The arm of a palletizing robot stands on an aluminium plate 30 mm thick that moves up and down. On each long side of this plate we want a side stop next to the arm's round foot, rising at least 15 mm above the plate's top face.

The plate's side face has two M6 threads, 60 mm apart and 13 mm deep, at half the plate's thickness. A pressure-sensitive pad is glued to the plate's underside. It continues under your part for 92 mm, centred on the threads, and 10 mm outward, so it needs a level surface there. If the pad meets a person it pushes up with as much as 140 N. Hands and sleeves pass close by. Each cell has two, which makes 400 a year.

The pad's strip sets the footprint: 92 mm long and 10 mm thick. A flat plate of 6061-T6 gives that directly, so it is cut by laser from 10 mm sheet and needs no milling.

It is 51 mm high. The lower edge is level with the plate's underside, which gives the pad an even surface for all of its 92 mm, and the upper edge stands 21 mm above the plate's top.

Two M6 countersunk screws sit 15 mm above the lower edge, at half the plate's thickness. Their heads lie in the 10 mm thickness, so nothing stands out to catch a sleeve. A 20 mm screw leaves 10 mm in the thread, far more than 140 N asks for.

The two upper corners have a 4 mm radius. The two lower ones are square: with the same radius the edge would curve away from the pad over the last 4 mm at each end, and be level for only 84 mm. The piece is small enough to tumble, which breaks all its edges before it is painted.

The model, in CadQuery:

```python
"""Cheek: the side stop, drawn lying flat. z = 0 is the face that meets the plate's side, and y points up from the height of the screws, so the lower edge is at y = -15."""

import cadquery as cq

CLEAR = {3: 3.4, 4: 4.5, 5: 5.5, 6: 6.6, 8: 9, 10: 11, 12: 13.5, 16: 17.5}
ARM_PLATE_T = 30
CHEEK = (92, 51, 10)
CHEEK_SCREWS = (-30, 30)


def countersunk(body, m, places):
    """Seats for ISO 10642 heads; each place is the middle of a head's top face."""
    head = 1.12 * m
    return (
        body.faces(">Z")
        .workplane(origin=(0, 0, 0))
        .pushPoints(places)
        .cskHole(CLEAR[m], 2 * head, 90)
    )


CHEEK_SCREW_Z = -ARM_PLATE_T / 2

w, high, t = CHEEK
# Square at the lower corners, where the pad needs the whole edge
part = (
    cq.Workplane("XY", origin=(0, CHEEK_SCREW_Z, 0))
    .box(w, high, t, centered=(True, False, False))
    .edges("|Z")
    .edges(">Y")
    .fillet(4)
)
part = countersunk(part, 6, [(x, 0) for x in CHEEK_SCREWS])

result = part
```
